The housing of a tilting camera is a ball whose back comes off, and the joint between the halves must keep out rain and hose water. The joint is flat. Its outline is a circle of 105 mm with two flat sides 72 apart. The wall is 4 thick along the flats, and the camera, 54 along them and 50 across, goes in and out through the middle. From the joint's centre, four screws lie at ±14 across and ±39 along. Each passes a stud 6 across and 1.3 high, and the studs set the gap between the halves. The halves are light plastic shells, so they can't be drawn together hard. 60 a year.

Thin shells and only four screws call for a soft seal. I take closed-cell foam, 2 thick: the studs stop the halves at 1.3, which squeezes it by 35% whatever the fitter's grip on the screwdriver.

The outline is the joint's own circle, trimmed to 71 across the flats so that the foam doesn't show. The opening is 62 × 60 with 3 mm corners, which leaves the camera at least 3 on every side. That leaves a band of 4.5 along the flat walls, the narrowest place. Four holes of 6.2 fit closely round the studs, so water that follows a screw meets foam there too. It is laser-cut from sheet and needs no tool.

The part in build123d (millimetres):

```python
"""Ball gasket. Closed-cell foam, squeezed by 35%. It seals round each screw, too."""

import math
from build123d import *

BALL_R = 72
BALL_HALF = 36
BALL_SPLIT, BALL_BACK_SCREWS = 48, [(y, z) for y in (-14, 14) for z in (-39, 39)]
BALL_GASKET_T, BALL_SEAM, BALL_STUD_D = 2, 1.3, 6  # the foam gasket, free and squeezed; studs round the screws keep that gap

with BuildPart() as gasket:
    with BuildSketch():
        Circle(math.sqrt(BALL_R ** 2 - (BALL_SPLIT + BALL_SEAM) ** 2))
        Rectangle(2 * BALL_HALF - 1, 2 * BALL_R, mode=Mode.INTERSECT)
        RectangleRounded(2 * BALL_HALF - 10, 60, 3, mode=Mode.SUBTRACT)
        with Locations(*BALL_BACK_SCREWS):
            Circle(BALL_STUD_D / 2 + 0.1, mode=Mode.SUBTRACT)
    extrude(amount=BALL_GASKET_T)

result = gasket.part
```
